Four of these on each folding workbench, 200,000 a year, join the top's two boards to their supports and let each board tilt from level to upright. Measured from the rail's top and the support's jaw-side end, the board's underside is 55 mm up, two 7.9 mm pivot shoulders are 16 mm along and 36 mm up, and a sliding 7.8 mm lock pin crosses 18 mm below them, with a cone on it that a spring wedges into a hole in one wall of the support; the support is a U 38 mm wide and 64 mm long, with a 21 mm wide ledge 3 mm up that reaches 70.5 mm along. Level, the board must rest without rattle under 1.6 kN of clamping; upright, the lock pin takes up to 5.5 kN, and the board is held by 4.8 mm screws driven from below.

The bracket has to wrap the support, so I bend it as a U from 1.5 mm S355, 42 mm wide outside. That leaves 0.5 mm each side of the support. The lock pin sets the grade: 5.5 kN / (7.8 x 1.5 mm) = 470 MPa of bearing pressure, within 1.5 times the yield stress of S355 but not of S235.

Two wings fold outwards under the board. Their screws stand 56 mm apart across and 52 mm along, outside the walls where a driver reaches them. The end wall runs down into a 25 mm wide heel that stands on the ledge, and has an oval window.

Both cross holes are 8 mm, but they are staggered by their play, 0.05 mm one way and 0.1 mm the other. The lock then takes up the slack and presses the heel down. A progressive die makes the piece, and dip paint keeps the close holes open where powder would fill them.

The part in CadQuery (millimetres):

```python
"""Bracket. Wraps the saddle's outer end and carries the index pin; two wings take the board screws. Level, its heel stands on the saddle.
The holes for rivet and pin are staggered by their play, so that the index cone takes it up and wedges the heel down."""

import cadquery as cq

RAIL_Z = 722
BOARD_Z = 777
SADDLE_T = 3
BRACKET_T = 1.5
M5_HOLE = 5.5
TILT_Y = 16
TILT_Z = 36
INDEX_R = 18
TILT_HOLE = 8
TILT_D = 7.9
BRACKET_R, BRACKET_L, BRACKET_W, BRACKET_H, BRACKET_CORNER = 2, 69, 42, 47, 8
HEEL_ROOT, HEEL_W = 32, 25
WINDOW_W, WINDOW_H, WINDOW_Z = 24, 34, 29
WING_X, WING_FRONT, WING_REAR, WING_CORNER, WING_SCREW_X, WING_SCREW_Y = 36, -7, 65, 4, 28, (3, 55)
GUIDE_D = 7.8
SUPPORT_H = BOARD_Z - RAIL_Z

half, bottom = BRACKET_W / 2, SUPPORT_H - BRACKET_H
shoulder = SUPPORT_H - BRACKET_R - 2 * BRACKET_T
wing_l = WING_REAR - WING_FRONT

# Wings
wing_inside = (
    cq.Workplane("XY", origin=(half, WING_FRONT, shoulder))
    .box(WING_X - half, wing_l, SUPPORT_H - BRACKET_T - shoulder, centered=False)
    .edges("|Y and <X and >Z").fillet(BRACKET_R)
)
wing = (
    cq.Workplane("XY", origin=(half - BRACKET_T, WING_FRONT, shoulder))
    .box(WING_X - half + BRACKET_T, wing_l, SUPPORT_H - shoulder, centered=False)
    .edges("|Y and <X and >Z").fillet(BRACKET_R + BRACKET_T)
    .cut(wing_inside)
    .edges("|Z and >X").fillet(WING_CORNER)
)
gusset = (
    cq.Workplane("YZ", origin=(half, 0, 0))
    .polyline([(WING_FRONT, shoulder), (0, shoulder + WING_FRONT), (0, shoulder)]).close()
    .extrude(-BRACKET_T)
)
screw_holes = (
    cq.Workplane("XY", origin=(0, 0, SUPPORT_H))
    .pushPoints([(WING_SCREW_X, y) for y in WING_SCREW_Y])
    .circle(M5_HOLE / 2)
    .extrude(2 * BRACKET_T, both=True)
)
wings = wing.union(gusset).cut(screw_holes).mirror("YZ", union=True)

# Sides and back
inside = (
    cq.Workplane("XY", origin=(0, 0, bottom))
    .box(BRACKET_W - 2 * BRACKET_T, BRACKET_L - BRACKET_T, shoulder - bottom, centered=(True, False, False))
    .edges("|Z and >Y").fillet(BRACKET_R)
)
bracket = (
    cq.Workplane("XY", origin=(0, 0, bottom))
    .box(BRACKET_W, BRACKET_L, shoulder - bottom, centered=(True, False, False))
    .edges("|Z and >Y").fillet(BRACKET_R + BRACKET_T)
    .cut(inside)
    .edges("|X and <Y and <Z").fillet(BRACKET_CORNER)
)

heel = (
    cq.Workplane("XZ", origin=(0, BRACKET_L, 0))
    .polyline([(-HEEL_W / 2, SADDLE_T), (HEEL_W / 2, SADDLE_T), (HEEL_ROOT / 2, bottom), (-HEEL_ROOT / 2, bottom)]).close()
    .extrude(BRACKET_T)
)
window = (
    cq.Workplane("XZ", origin=(0, BRACKET_L, 0))
    .center(0, WINDOW_Z)
    .slot2D(WINDOW_H, WINDOW_W, 90)
    .extrude(2 * BRACKET_T, both=True)
)
tilt_holes = (
    cq.Workplane("YZ")
    .pushPoints([(TILT_Y - (TILT_HOLE - TILT_D) / 2, TILT_Z), (TILT_Y + (TILT_HOLE - GUIDE_D) / 2, TILT_Z - INDEX_R)])
    .circle(TILT_HOLE / 2)
    .extrude(BRACKET_W, both=True)
)

result = bracket.union(wings).union(heel).cut(window).cut(tilt_holes)
```
